Carry one rotor of a quadcopter and stand the aircraft on the ground: that is this part's job, 800 times a year. Heights are from the floor, distances inward from the motor axis. At the root, two body plates, 1.6 mm thick, have inner faces at 43.5 and 73.5 mm, M3 screws at 120 mm, and slots 4.3 mm wide that start at 115 mm and run outward. At the tip, two seat plates, also 1.6 mm thick, have inner faces at 64 and 78 mm, slots of 6.3 × 4.3 mm centred at 11 mm inward and 13 mm outward, and M3 screws at 18 mm inward (from below) and 23 mm outward (from above). A soft push-on foot has a socket of 12.5 × 3.9 mm that leans 30° toward the body, with its lowest corner 89 mm inward and 11 mm up. Three 2.3 mm leads must cross from above the arm into the body. Thrust is 11 N; a wall bump adds 51 N sideways at the motor axis, 112 mm up.

Thrust acts upward, so I stand a plate on edge: one flat piece then serves as arm and leg. The 4.3 mm slots set its thickness at 4 mm. Laser-cut 7075-T6 gives the profile without tooling, and bends in a crash where a laminate would splinter.

Between seat and body, the arm is about 12 mm deep at its slimmest. The sideways 51 N is the hard case: beside the wire slot, 70 mm from the motor, 51 × 70 / 28 mm³ is about 130 MPa, against a yield near 500. The push acts 42 mm above the arm's middle, so it also twists the arm. Beside the slot, two strips of about 5.3 × 4 mm share the twist: 51 × 42 / 38 mm³ is about 56 MPa of shear.

Tenons locate the seat plates. M3 screws enter T-slots in the edges and pull on nuts there, so nothing is tapped into 4 mm edges. Dog-bones of 0.5 mm radius let the plates seat fully.

The leads pass through a long slot and return through a window at the root. Sharp laser-cut edges there would chafe through the leads' insulation and short them, so the edges of both are rounded to 0.5 mm, on both faces, before the arm is anodised. Round holes and further slots save weight. Two barbs, 0.35 mm proud near the leg's tip, hold the foot.

The model, in FreeCAD:

```python
"""Arm, drawn flat: x runs outward from the motor axis, so that inward is negative, y is the height above the floor, and z the thickness."""

import math

import FreeCAD as App
import Part
from FreeCAD import Vector

PLATE_T = 1.6  # stock glass-epoxy sheet
ARM_T = 4
FLOOR_Z, BAY_H = 43.5, 30
BOTTOM_Z = FLOOR_Z - PLATE_T
DECK_Z = FLOOR_Z + BAY_H
SEAT_LOW, SEAT_GAP = 64, 14
SEAT_HIGH = SEAT_LOW + SEAT_GAP
M3_CLEAR = 3.2
SLOT_PLAY = 0.2
RELIEF_R = 1.1
LASER_RELIEF_R = 0.5
M3_NUT_AF = 5.5
ROOT_S, ROOT_SCREW_S, NOTCH_S, TIP_S = -126, -120, -115, 29
TENONS_S, TENON_L = (-11, 13), 6
ARCH_W, ARCH_H = 14, 6
SHIN, SHIN_LEAN, SHIN_W = (-89, 11), 30, 12.5
ARM_HOLES_S, ARM_HOLES_D, ARM_HOLES_Z = (-28, -35, -42, -49), (3, 3.5, 4, 4.5), 72
WIRE_SLOT, WIRE_SLOT_W = ((-58, 71), (-80, 69)), 3.6
EYE, EYE_D = (-96.5, 72), 7
ROOT_WINDOW = [(-113.5, 48.5, 2), (-103.5, 48.5, 3), (-88, 63.5, 1.5), (-113.5, 62, 2)]
LEAD_EDGE_R = 0.5  # on the edges that the motor leads cross, before anodising
ARM_HIDDEN_HOLES = [((-120, 58.5), 6), ((13, 71), 8)]  # centre and diameter, to save weight
SHIN_SLOT, SHIN_SLOT_W = (6.5, 11), 6.5  # inside the foot
LEG_SLOT, LEG_SLOT_W = ((-83.5, 60), (-94.5, 49)), 3
ROOT_TEE, SEAT_TEE = (3.5, 8.8), (2.5, 7)  # T-slots: how deep the nut bears, and how deep the screw may go
NUT_POCKET_H = 3


def location(x, y, angle=0):
    return App.Placement(Vector(x, y, 0), App.Rotation(Vector(0, 0, 1), angle))


FOOT = location(*SHIN, SHIN_LEAN)
BARB_UP = 5
BARB_H = 0.35
UPPER_SCREW_S, LOWER_SCREW_S = 23, -18  # one screw draws each seat plate onto the arm's edge


def plate(edges):
    return Part.Face(Part.Wire(edges)).extrude(Vector(0, 0, ARM_T))


def rounded(corners):
    """A plate through corners of x, y and radius."""
    points = [Vector(x, y, 0) for x, y, radius in corners]
    bends = []
    for i, corner in enumerate(points):
        radius = corners[i][2]
        if not radius:
            bends.append([corner])
            continue
        back = (points[i - 1] - corner).normalize()
        ahead = (points[(i + 1) % len(points)] - corner).normalize()
        half = back.getAngle(ahead) / 2
        reach = radius / math.tan(half)
        middle = corner + (back + ahead).normalize() * (radius / math.sin(half) - radius)
        bends.append([corner + back * reach, middle, corner + ahead * reach])
    edges = []
    for bend, following in zip(bends, bends[1:] + bends[:1]):
        if len(bend) == 3:
            edges.append(Part.Arc(*bend).toShape())
        edges.append(Part.LineSegment(bend[-1], following[0]).toShape())
    return plate(edges)


def rounded_rectangle(x, y, width, height, radius):
    """A plate centred on x and y."""
    return rounded([(x + dx * width / 2, y + dy * height / 2, radius) for dx, dy in ((-1, -1), (1, -1), (1, 1), (-1, 1))])


def hole(x, y, radius):
    return Part.makeCylinder(radius, ARM_T, Vector(x, y, 0))


def reliefs(corners, radius=RELIEF_R):
    """Dog-bones in inside corners, each given as x, y and the two directions in which it is open."""
    inset = 0.68 * radius
    return [hole(x + dx * inset, y + dy * inset, radius) for x, y, dx, dy in corners]


def tenon_roots(middle, length, level, way):
    return [(middle + side * length / 2, level, side, way) for side in (1, -1)]


def slot_between(start, end, width):
    start, end = Vector(*start, 0), Vector(*end, 0)
    along = (end - start).normalize() * (width / 2)
    across = Vector(-along.y, along.x, 0)
    return plate([
        Part.LineSegment(start - across, end - across).toShape(),
        Part.Arc(end - across, end + along, end + across).toShape(),
        Part.LineSegment(end + across, start + across).toShape(),
        Part.Arc(start + across, start - along, start - across).toShape()])


def tee_slot(nut, depth):
    """The way of a screw into the arm's edge, along +y, and the pocket that keeps its nut from turning."""
    way = rounded_rectangle(0, 0, M3_CLEAR, 2 * depth, LASER_RELIEF_R)
    pocket_w = M3_NUT_AF + SLOT_PLAY
    return way.fuse(Part.makeBox(pocket_w, NUT_POCKET_H, ARM_T, Vector(-pocket_w / 2, nut, 0)))


def shin(length, out=0):
    """The corners of the leg's straight end, inner and outer, so far up from its tip."""
    return [tuple(FOOT.multVec(Vector(x, length, 0)))[:2] for x in (-out, SHIN_W + out)]


def barb(edge):
    """One edge of the leg, down over the barb that holds the foot, to the tip."""
    return [(*shin(BARB_UP + 1.6)[edge], RELIEF_R), (*shin(BARB_UP, BARB_H)[edge], 0.4), (*shin(BARB_UP - 2.5)[edge], RELIEF_R), (*shin(0)[edge], 2)]


low, high = SEAT_LOW, SEAT_HIGH
arm = rounded([
    (ROOT_S, FLOOR_Z, 1), (NOTCH_S, FLOOR_Z, 0), (NOTCH_S, BOTTOM_Z - 1, 1), (-107, 39.5, 2), (*shin(24)[0], 25), *barb(0), *barb(1)[::-1], (*shin(30)[1], 10),
    (-74, 62.5, 15), (-30, 66.5, 20), (-22.5, low, 3), (TIP_S, low, 1), (TIP_S, high, 1), (-23, high, 20), (-45, 77, 80),
    (-91, 77, 12), (-99, 80, 6), (-107, 77, 6), (NOTCH_S, 77, 1), (NOTCH_S, DECK_Z, 0), (ROOT_S, DECK_Z, 1)])
arm = arm.multiFuse([rounded_rectangle(s, (SEAT_LOW + SEAT_HIGH) / 2, TENON_L, SEAT_GAP + 2 * PLATE_T - SLOT_PLAY, 0.5) for s in TENONS_S])
arm = arm.removeSplitter()

roots = [corner for s in TENONS_S for level, way in ((low, -1), (high, 1)) for corner in tenon_roots(s, TENON_L, level, way)]
cuts = reliefs(roots + [(NOTCH_S, FLOOR_Z, -1, -1), (NOTCH_S, DECK_Z, -1, 1)], LASER_RELIEF_R)
cuts.append(rounded_rectangle(0, SEAT_LOW, ARCH_W, 2 * ARCH_H, 4))
for place in (location(ROOT_SCREW_S, FLOOR_Z), location(ROOT_SCREW_S, DECK_Z, 180)):
    cuts.append(tee_slot(*ROOT_TEE).transformed(place.toMatrix()))
for place in (location(LOWER_SCREW_S, low), location(UPPER_SCREW_S, high, 180)):
    cuts.append(tee_slot(*SEAT_TEE).transformed(place.toMatrix()))
for centre, d in [*zip([(s, ARM_HOLES_Z) for s in ARM_HOLES_S], ARM_HOLES_D), (EYE, EYE_D), *ARM_HIDDEN_HOLES]:
    cuts.append(hole(*centre, d / 2))
cuts.append(slot_between(*WIRE_SLOT, WIRE_SLOT_W))
cuts.append(slot_between(*LEG_SLOT, LEG_SLOT_W))
cuts.append(rounded(ROOT_WINDOW))
cuts.append(slot_between(*[(SHIN_W / 2, up) for up in SHIN_SLOT], SHIN_SLOT_W).transformed(FOOT.toMatrix()))
arm = arm.cut(cuts).removeSplitter()

# Round the wire slot and the root window on both faces, so that they don't chafe the leads
lead_edges = []
for face in arm.Faces:
    if face.BoundBox.ZLength < 0.01:
        for x, y in (WIRE_SLOT[0], ROOT_WINDOW[0][:2]):
            point = Part.Vertex(x, y, 0)
            lead_edges += min(face.Wires, key=lambda wire: wire.distToShape(point)[0]).Edges
arm = arm.makeFillet(LEAD_EDGE_R, lead_edges)

result = arm
Part.show(result)
```
